A folded steel connection box is screwed to the back of a robot arm's cast base. Cables pass from one into the other, and the joint between them needs a seal. Positions are from the centre of the box.

- The box's open side is 200 wide and 186 high. Lips run round it, 22 mm wide at the sides and 14 mm above and below.
- The casting's face is left raw, with the unevenness of a sand mould.
- Five M5 screws at (±87, ±55) and (87, 25).
- Round each screw a cast boss, 12 mm across, stands 2 mm above the raw face. The lips bear on these bosses.
- The cable opening in the casting is 152 × 146 mm, with its middle 3 mm lower.
- Splashes, dust and oil mist. One per arm, 300 a year.

A raw cast face rules out thin rubber, which would bridge the hollows. Closed-cell foam follows them and still keeps water out. The bosses hold the box 2 mm off the casting, so 3 mm foam is squeezed by a third. The casting's back then needs no milled face, only the five threads.

The gasket covers the lips: 200 × 186 mm outside and 156 × 158 mm inside. That opening leaves the casting's cable window free.

Five 12 mm holes fit over the bosses and locate the gasket while the box is offered up. On the 22 mm sides each hole leaves 7 mm of foam toward the outside and 3 mm toward the inside, so the band is unbroken past every screw. It is cut from sheet, as a flat ring needs no mould.

CAD program (CadQuery, mm):

```python
"""Box gasket. Closed-cell foam for the raw cast face; the bosses under the screws limit its squeeze to a third."""

import cadquery as cq

BOX_WIDE = 200
BOX_HIGH = 186
BOX_LIP = 22
BOX_TOP_LIP = 14
FOAM = 3
BOX_BOSS = 12
BOX_EARTH_AT = (87, 25)
BOX_SCREWS = (174, 110)

window = (
    cq.Workplane("XY")
    .rect(BOX_WIDE - 2 * BOX_LIP, BOX_HIGH - 2 * BOX_TOP_LIP)
    .extrude(FOAM)
    .edges("|Z")
    .fillet(4)
)

gasket = (
    cq.Workplane("XY")
    .rect(BOX_WIDE, BOX_HIGH)
    .extrude(FOAM)
    .edges("|Z")
    .fillet(1)
    .cut(window)
    .faces(">Z")
    .workplane(origin=(0, 0, FOAM))
    .rect(*BOX_SCREWS, forConstruction=True)
    .vertices()
    .hole(BOX_BOSS)
    .pushPoints([BOX_EARTH_AT])
    .hole(BOX_BOSS)
)

result = gasket
```
